A vacuum valve's gate carriage rolls on four of these wheels, 1,600 a year, along one broad wall of a bare 304 case; the opposite wall is 20 mm away, the corners have a 0.5 mm radius, and 4.8 mm separates the carriage's side from the narrow wall. Each turns on a coated 3.96 mm pin whose head, 6 mm across and 1 mm thick, is on the outside, and the pin's grip leaves 3.7 mm for wheel and play. With the gate shut, each rear wheel presses on the track with 280 N (450 N of push × tan 51° / 2), and everything must run without grease for 100,000 cycles and stand bakes at 150 °C.

The soft track is the weak partner here, so I make the wheel as large as the case allows. At 19.6 mm it rolls on one wall and clears the other by 0.4 mm. It is 4.3 mm thick, of which 3.9 mm bears on the track; 280 N on that width and a 9.8 mm radius gives an estimated contact pressure of 500 MPa.

A recess 6.5 mm across and 0.9 mm deep takes the pin's head and leaves a 3.4 mm web, with 0.3 mm of play in the grip. The 1 mm head stands 0.1 mm proud, so if play lets the wheel drift outward, the coated head meets the narrow wall and the wheel's face does not. The outer rim has a 0.4 mm radius to keep it from riding up in the case's corner.

It is a round part, turned from 17-4PH bar with a 4 mm bore. A DLC coating lets it run dry on its pin and on the track.

The part in CadQuery (millimetres):

```python
"""Wheel."""

import cadquery as cq

PIN_D = 4
HEAD_SEAT = 6.5
WHEEL_D = 19.6
WHEEL_T = 4.3
WHEEL_R = 0.4
WHEEL_WEB = 3.4                                           # the axle's coated head stands proud, and keeps the wheel off the narrow wall

result = (
    cq.Workplane("XY")
    .circle(WHEEL_D / 2)
    .extrude(WHEEL_T)
    .faces(">Z")
    .edges()
    .fillet(WHEEL_R)
    .faces(">Z")
    .workplane(origin=(0, 0, WHEEL_T))
    .cboreHole(PIN_D, HEAD_SEAT, WHEEL_T - WHEEL_WEB)
)
```
